- Fits on a servo motor's shaft and drives three gears deep inside a robot joint.
- Datum: the shoulder of the motor shaft, measured into the joint.
- Shaft: 22 mm diameter, 23 mm long, with a 6 mm key to DIN 6885 and an M8 thread in its end.
- Gears: three round the axis at 42 mm, 32 teeth, module 1.75, 20°, profile shift −0.5, from 89 to 99 mm. Ratio 2:1.
- Passage: a 40 mm bore starts at 26.5 mm; orbiting discs narrow it to 37 mm from about 47 mm onward.
- The driven link's face is at 100.5 mm; nothing may reach it, including any bolt head.
- Torque: 11.4 N m rated, 28.5 N m peak, reversing; 1,215 rpm in grease.
- 10,000 a year, delivered loose.

The teeth must pass through a 37 mm opening and mesh 89 mm from the motor. Sixteen teeth of module 1.75 have a 33.2 mm tip, which leaves 1.9 mm all round. A shift of +0.5 avoids undercut and thickens the tooth roots. The toothed part is 12 mm wide, 1 mm over the gears at each end.

A 42 mm hub holds the motor shaft, then a cone leads down to a 24 mm stem. The stem lies below the tooth roots, so the hob runs out freely, and it sees 11 MPa in torsion at peak.

An M8 bolt through a 9 mm hole draws the pinion onto the shaft. Its head sits in a counterbore 9 mm deep at the tip, and the whole piece ends at 100 mm, short of the link. The keyway runs out in a wider chip room at the bottom of the bore.

Reversing tooth loads call for carburised 16MnCr5, turned from bar and hobbed.

The part in CadQuery (millimetres):

```python
"""Input pinion."""

from math import acos, cos, degrees, hypot, pi, radians, sin, tan
import cadquery as cq

EDGE = 0.3
LEAD_IN = 0.5
PRESSURE_ANGLE = 20
GEAR = dict(module=1.75, teeth=32, shift=-0.5, backlash=0.04)
PINION = dict(GEAR, teeth=16, shift=0.5)  # the tooth sum divides by three, so the gears are timed alike
PINION_D = 33.2
PINION_L, PINION_W, PINION_STEM_D = 100, 12, 24
HUB_D, HUB_L, HUB_CONE_L = 42, 24, 12
MOTOR_SHAFT_D, MOTOR_BORE_DEPTH = 22, 24  # H7
KEY_W, KEYWAY_R = 6, 13.8  # DIN 6885 for a shaft of 22
CHIP_ROOM_D, CHIP_ROOM_W = 28.4, 3
DRAW_BOLT_HOLE_D, DRAW_BOLT_CBORE_D, DRAW_BOLT_CBORE_DEPTH = 9, 14, 9  # keeps an M8 head inside the output face


def polar(radius, angle):
    return radius * cos(radians(angle)), radius * sin(radians(angle))


def chamfered(corners):
    """The points of a closed outline; a corner with a third number is broken by that much."""
    points = []
    for before, corner, after in zip([corners[-1], *corners], corners, [*corners[1:], corners[0]]):
        if len(corner) == 2:
            points.append(corner)
            continue
        r, z, size = corner
        for other in (before, after):
            share = size / hypot(other[0] - r, other[1] - z)
            points.append((r + (other[0] - r) * share, z + (other[1] - z) * share))
    return points


def toothed(workplane, tip_d, module, teeth, shift, backlash=0):
    """Outline of involute teeth, one of them on +x."""
    alpha = radians(PRESSURE_ANGLE)
    pitch_r, tip_r = module * teeth / 2, tip_d / 2
    base_r = pitch_r * cos(alpha)
    root_r = pitch_r - module * (1.25 - shift)
    thickness = module * (pi / 2 + 2 * shift * tan(alpha)) - backlash

    def half_angle(r):
        roll = acos(min(base_r / r, 1))
        return degrees(thickness / 2 / pitch_r + tan(alpha) - alpha - tan(roll) + roll)

    foot_r = max(base_r, root_r)
    radii = [foot_r + (tip_r - foot_r) * (k / 4) ** 1.5 for k in range(5)]
    step = 360 / teeth
    outline = workplane.moveTo(*polar(root_r, -half_angle(root_r)))
    for k in range(teeth):
        middle = k * step
        rising = [polar(r, middle - half_angle(r)) for r in radii]
        falling = [polar(r, middle + half_angle(r)) for r in reversed(radii)]
        if root_r < base_r:
            outline = outline.lineTo(*rising[0])
        outline = (
            outline.spline(rising[1:], includeCurrent=True)
            .threePointArc(polar(tip_r, middle), falling[0])
            .spline(falling[1:], includeCurrent=True)
        )
        if root_r < base_r:
            outline = outline.lineTo(*polar(root_r, middle + half_angle(root_r)))
        outline = outline.threePointArc(
            polar(root_r, middle + step / 2), polar(root_r, middle + step - half_angle(root_r))
        )
    return outline.close()


teeth_from, chip_room, bolt_seat = PINION_L - PINION_W, MOTOR_BORE_DEPTH - CHIP_ROOM_W, PINION_L - DRAW_BOLT_CBORE_DEPTH

# Half section (radius, level)
section = chamfered([
    (MOTOR_SHAFT_D / 2, 0, LEAD_IN), (HUB_D / 2, 0, LEAD_IN), (HUB_D / 2, HUB_L), (PINION_STEM_D / 2, HUB_L + HUB_CONE_L),
    (PINION_STEM_D / 2, teeth_from), (PINION_D / 2, teeth_from), (PINION_D / 2, PINION_L, 2 * LEAD_IN),
    (DRAW_BOLT_CBORE_D / 2, PINION_L), (DRAW_BOLT_CBORE_D / 2, bolt_seat), (DRAW_BOLT_HOLE_D / 2, bolt_seat),
    (DRAW_BOLT_HOLE_D / 2, MOTOR_BORE_DEPTH), (CHIP_ROOM_D / 2, MOTOR_BORE_DEPTH),
    (CHIP_ROOM_D / 2, chip_room), (MOTOR_SHAFT_D / 2, chip_room),
])
pinion = cq.Workplane("XZ").polyline(section).close().revolve(360, (0, 0, 0), (0, 1, 0))

# Tooth gaps
blank = cq.Workplane("XY", origin=(0, 0, teeth_from)).circle(HUB_D / 2)
gaps = toothed(blank, PINION_D + 2 * EDGE, **PINION).extrude(PINION_W)
pinion = pinion.cut(gaps)

# Keyway
keyway = cq.Workplane("XY").box(KEYWAY_R, KEY_W, chip_room, centered=(False, True, False))
pinion = pinion.cut(keyway)

result = pinion
```
